Design the live socket of a 15 A solar connector. It grips a round 4.0 mm pin and connects to a diode's lead. Positions run forward from its seat in the plastic housing.
- Housing: a 7.8 mm bore behind the seat, a 5.3 mm throat from 0 to 11.1 mm, then a 5.9 mm bore. A bush closes the front from 21.8 mm on.
- It is pushed in from behind, and must stay put under 20 N either way, at any angle.
- Pin: enters from the front. Its tip reaches back to 15.6 ±0.3 mm, and its first 1.2 mm is tapered.
- Diode lead: solid tinned copper, 1.3 mm, on the axis, straight from -8.8 to -4 mm.
- Outdoors but sealed, up to 105 °C, plugged now and then with the power off.
- 200,000 a year.

One strip has to spring and carry 15 A, so I choose hard CuCr1Zr, 0.46 mm thick, stamped, rolled and tinned.

The tube has nine flats, because leaves and lances bend cleanly only from a flat. Four leaves, 1.19 mm wide and 8 mm long from root to crown, press the pin onto a floor of three flats. Their crowns lie 18.8 mm forward, so the pin's full diameter passes them by about 2 mm. A lift of 0.25 mm gives about 1.8 N each, at some 350 MPa. A ring at the mouth steers the pin under them.

Two ears stop on the seat. Two lances, 9 mm long, fold in the throat and spring out beyond it, catching by about 0.25 mm with 0.2 mm of play.

Behind the ears a half-round neck leads to wings crimped round the lead. They have 2.4 mm² of section, or 6.2 A/mm². The crimping tool steps them in to the axis. Tin-silver solder is then run into the crimp, because on a solid lead a crimp alone can work loose and overheat.

The part in FreeCAD (millimetres):

```python
"""Socket contact. Behind a closed mouth ring, the crowns of four long leaves stand 0.25 into the mate's 4 mm pin and press it onto the floor."""

import FreeCAD as App
import Part
from FreeCAD import Vector
from math import atan2, cos, degrees, pi, radians, sin, tan

EDGE = 0.3
SOCKET_THROAT = (9.9, 21)
SOCKET_PLAY = 0.2  # past its lances, with its ears pushed home on their seat
SEAM = 0.1
STRIP, BEND_R, SPRING_R, SLIT = 0.46, 0.4, 0.8, 0.5
LANCE_W, LANCE_L, FLARE_L, FLARE_ANGLE, FOOT_L = 1, 9, 3, 8, 1.2
SOCKET_LANCE_Y = SOCKET_THROAT[1] - SOCKET_THROAT[0] + SOCKET_PLAY
SOCKET_BORE, FACETS = 4.06, 9  # leaves and lances are bent from flats, so the socket's tube is faceted
SOCKET_LANCE_UP, *LEAVES_UP = (facet * 360 / FACETS - 90 for facet in (2, 3, 4))
FACET_W = (SOCKET_BORE - 2 * BEND_R) * tan(pi / FACETS)
SOCKET_D, SOCKET_L = FACET_W / sin(pi / FACETS) + 2 * (BEND_R + STRIP), SOCKET_LANCE_Y + LANCE_L + FOOT_L
CROWN_H, RAMP_L = 0.35, 1  # of each leaf
EAR_L, EAR_RISE, NECK_L, CRIMP_L, CRIMP_BORE = 1.5, 0.3, 3, 4, 1.22
CRIMP_D, CRIMP_W = CRIMP_BORE + 2 * STRIP, pi * (CRIMP_BORE + STRIP) - SEAM / 2

ORIGIN, X, Y = Vector(0, 0, 0), Vector(1, 0, 0), Vector(0, 1, 0)


def polar(d, angle):
    return Vector(d / 2 * cos(radians(angle)), d / 2 * sin(radians(angle)), 0)


def polygon(*points):
    return Part.Face(Part.makePolygon([*points, points[0]]))


def bend(centre, r, start, end):
    """Three points of an arc: its start, middle and end."""
    return [centre + polar(2 * r, angle) for angle in (start, (start + end) / 2, end)]


def bent_strip(inside, outside):
    """The face between two lines, each given as its start point, its bends and its end point."""
    edges = [Part.LineSegment(inside[i], outside[i]).toShape() for i in (0, -1)]
    for start, *bends, end in (inside, outside):
        for arc in bends:
            edges += [Part.LineSegment(start, arc[0]).toShape(), Part.Arc(*arc).toShape()]
            start = arc[2]
        edges.append(Part.LineSegment(start, end).toShape())
    return Part.Face(Part.Wire(Part.sortEdges(edges)[0]))


def turned(*profile):
    """The solid about Y under a profile of (radius, y), from rear to front."""
    points = [(0, profile[0][1]), *profile, (0, profile[-1][1])]
    return polygon(*[Vector(0, y, r) for r, y in points]).revolve(ORIGIN, Y, 360)


def both_sides(feature, up):
    """A feature drawn at +X, turned up about the axis, and its mirror image."""
    return [feature.rotated(ORIGIN, Y, -up), feature.mirror(ORIGIN, X).rotated(ORIGIN, Y, up)]


def contact(section, d, length, ears_up, crimped):
    """A rolled tube with two stop ears, a neck of half its girth, and wings that are crimped onto the lead."""
    neck, tail = -EAR_L - NECK_L, -EAR_L - NECK_L - CRIMP_L
    wings, top = (CRIMP_D / 2, CRIMP_D / 2 + SEAM) if crimped else (d / 2, (STRIP - d) / 2 * cos(CRIMP_W / (d - STRIP)))
    ear = Part.makeBox(STRIP, EAR_L, d / 2 + EAR_RISE, Vector(d / 2 - STRIP, -EAR_L, 0))
    # Neck and wings; the crimping tool, not the stamping die, steps them in to the axis
    outer, inner = (
        turned((wings - wall, tail), (wings - wall, neck), (d / 2 - wall, -EAR_L)) for wall in (0, STRIP)
    )
    tube = outer.cut(inner)
    above = [(tail, top), (neck, top), (-EAR_L, 0), (-EAR_L, d), (tail, d)]
    tube = tube.cut(polygon(*[Vector(-d, y, z) for y, z in above]).extrude(Vector(2 * d, 0, 0)))
    tube = tube.cut(Part.makeBox(SEAM / 2, -tail, d, Vector(-SEAM / 4, tail, 0)))
    # Tube, whose upper half begins beyond the ears
    profile = section.rotated(ORIGIN, X, 90).translated(Vector(0, length, 0))
    tube = tube.fuse(profile.extrude(Vector(0, -length - EAR_L, 0)))
    tube = tube.cut(Part.makeBox(2 * d, SLIT + EAR_L, d, Vector(-d, -EAR_L, 0)))
    return tube.fuse(both_sides(ear, ears_up)).removeSplitter()


def lance(flat, tip):
    """It runs backward from a flat this far off the axis and flares at its end. Lances and ears clasp the housing's throat."""
    outside = [(flat + FLARE_L * tan(radians(FLARE_ANGLE)), tip), (flat, tip + FLARE_L), (flat, tip + LANCE_L)]
    points = [*outside, *[(x - STRIP, y) for x, y in reversed(outside)]]
    return polygon(*[Vector(x, y, -LANCE_W / 2) for x, y in points]).extrude(Vector(0, 0, LANCE_W))


crimped = True

flat, mid, ring = SOCKET_BORE / 2 + STRIP, (SOCKET_BORE + STRIP) / 2, SOCKET_L - FOOT_L
root, crown, corner = SOCKET_LANCE_Y - SLIT, ring - SLIT - RAMP_L, 360 / FACETS


def section_side(r):
    """One side of the tube's wall, with corners of this radius."""
    bends = []
    for i in range(FACETS + 1):
        angle = 90 + i * corner
        centre = polar(SOCKET_D - 2 * (BEND_R + STRIP), angle)
        bends.append(bend(centre, r, angle - corner / 2, angle + corner / 2))
    return [bends[0][2], *bends[1:-1], bends[-1][0]]  # the seam takes the place of the top corner


def leaf_side(out):
    """One side of a leaf, this far outside its middle line."""
    r, slope, z = SPRING_R + STRIP / 2, degrees(atan2(CROWN_H, RAMP_L)), -FACET_W / 2
    foot_centre = Vector(mid - r, crown - RAMP_L - r * tan(radians(slope / 2)), z)
    crown_centre = Vector(mid - CROWN_H + r / cos(radians(slope)), crown, z)
    return [
        Vector(mid + out, root, z),
        bend(foot_centre, r + out, 0, slope),
        bend(crown_centre, r - out, 180 + slope, 180 - slope),
        Vector(mid, crown + RAMP_L, z) + polar(2 * out, -slope),
    ]


section = bent_strip(section_side(BEND_R), section_side(BEND_R + STRIP))
window = Part.makeBox(2 * SOCKET_D, ring - root, SOCKET_D, Vector(-flat, root, FACET_W / 2))
leaf = bent_strip(leaf_side(-STRIP / 2), leaf_side(STRIP / 2)).extrude(Vector(0, 0, FACET_W))

socket = contact(section, 2 * flat, SOCKET_L, SOCKET_LANCE_UP, crimped)
socket = socket.cut(both_sides(window, SOCKET_LANCE_UP - corner))  # it leaves a floor of three facets
socket = socket.fuse(both_sides(lance(flat, SOCKET_LANCE_Y), SOCKET_LANCE_UP))
for up in LEAVES_UP:
    socket = socket.fuse(both_sides(leaf, up))
socket = socket.removeSplitter()
socket = socket.cut(turned((mid - EDGE, SOCKET_L - EDGE), (mid - 0.05, SOCKET_L)))  # broken edge

result = socket
Part.show(result)
```
